Underneath the mower is a battery bay, closed by a screwed hatch. Owners open it perhaps once in three years. Your part keeps hose jets and mud out of the joint.

The bay's opening is 186.4 × 38.2 mm with 4 mm corner radii, in a flat plastic face. Measured from its centre, four screws stand at x ±60, y ±30. Round each of them the hatch has a 9.5 mm boss that stops it 1.7 mm below the face. The hatch plate reaches 102 mm from the centre lengthwise and 35 mm across, and a low collar on it enters the opening. The plate is 3 mm thick, so it bows if the gasket pushes hard between screws 120 mm apart. We build 60,000 mowers a year.

A thin plate with four screws can't squeeze solid rubber evenly, so this is soft foam. It must be closed-cell, such as EPDM sponge: open cells squeezed by only a third would soak up water and pass it into the bay. It is 2.5 mm thick and the bosses stop it at 1.7 mm. That is about a third of its thickness: enough to follow small waves in both faces, with little push on the plate.

The ring's inner edge follows the bay's opening, and the hatch's collar centres it there, so it can't be laid crooked. It is 5.5 mm wide. Its outer edge then lies 24.6 mm from the middle, just inside the screw bosses, which begin at 25.2 mm. The screws stay outside the sealed area and need no washers of their own.

The shape is flat and has one thickness, so it is die cut from sheet in one stroke, with no mould to pay for.

The part in OpenSCAD (millimetres):

```openscad
// Hatch gasket.

$fn = 96;

BAY_HALF_X = 93.2;
BAY_HALF_Y = 19.1;
BAY_R = 4;

GASKET_T = 2.5;
GASKET_W = 5.5;

eps = 0.01;

// The bay's rounded rectangle, grown outward by grow.
module bay_plan(grow = 0) {
    offset(r = BAY_R + grow)
        square([2 * (BAY_HALF_X - BAY_R), 2 * (BAY_HALF_Y - BAY_R)], center = true);
}

difference() {
    linear_extrude(height = GASKET_T)
        bay_plan(GASKET_W);
    translate([0, 0, -eps])
        linear_extrude(height = GASKET_T + 2 * eps)
            bay_plan();
}
```
